The cab door is a flat 4 mm steel skin, 770 × 1,655 mm. It needs an upright stiffener inside, near each side edge, the same piece at both.

Heights are from the door's lower edge. The door posts cover the outer 25 of the skin at each side, and the window starts 80 in from the edge. A cab bolt's head stands up to 65, just behind the front stiffener. The front post starts to bend inward at 1,505. Three cross rails of 25 square tube meet the stiffeners at 105, 440 and 750.

At the rear one, a gas strut's lug is fixed at about 1,460. The strut pushes with 300 N, 75 out from the stiffener's side. 20 pieces a year, in a cab that gets damp.

Between post and window there are 55 mm, and the part must pass the post as the door swings. Square tube of 25 × 25 × 2 mm fits with room on both sides, and its flat faces meet the skin and the rails squarely for welding. S235 is enough.

Measured to the tube's centre, the strut twists it with up to 300 N × 87.5 mm = 26 N m. In a closed tube that is 26,000 / (2 × 23² × 2) = 12 MPa. An open angle would be far softer in twist.

The length is 1,400 mm, from 80 to 1,480 above the door's lower edge. The lower end so clears the bolt's head by 15 mm, and the upper end stops 25 mm short of the post's bend. Both ends are sawn square, so one piece serves front and rear.

The model, in OpenSCAD:

```openscad
// Door stile. It lies along x, with its lower end at x = 0. DOOR_STILE_Z counts from the ground; the door's lower edge is at 1260 there.

$fn = 96;

DOOR_BAR = [25, 25, 2];
DOOR_STILE_Z = [1340, 2740];

function span(pair) = pair[1] - pair[0];

function corner_radius(section) = 1.5 * section[2];

module frame(size, r) {
    offset(r) offset(delta = -r) square(size, center = true);
}

// A box section along x from the origin.
module member(section, length) {
    size = [section[0], section[1]];
    wall = section[2];
    r = corner_radius(section);

    rotate([90, 0, 90])
        linear_extrude(length)
            difference() {
                frame(size, r);
                frame(size - 2 * [wall, wall], r - wall);
            }
}

member(DOOR_BAR, span(DOOR_STILE_Z));
```
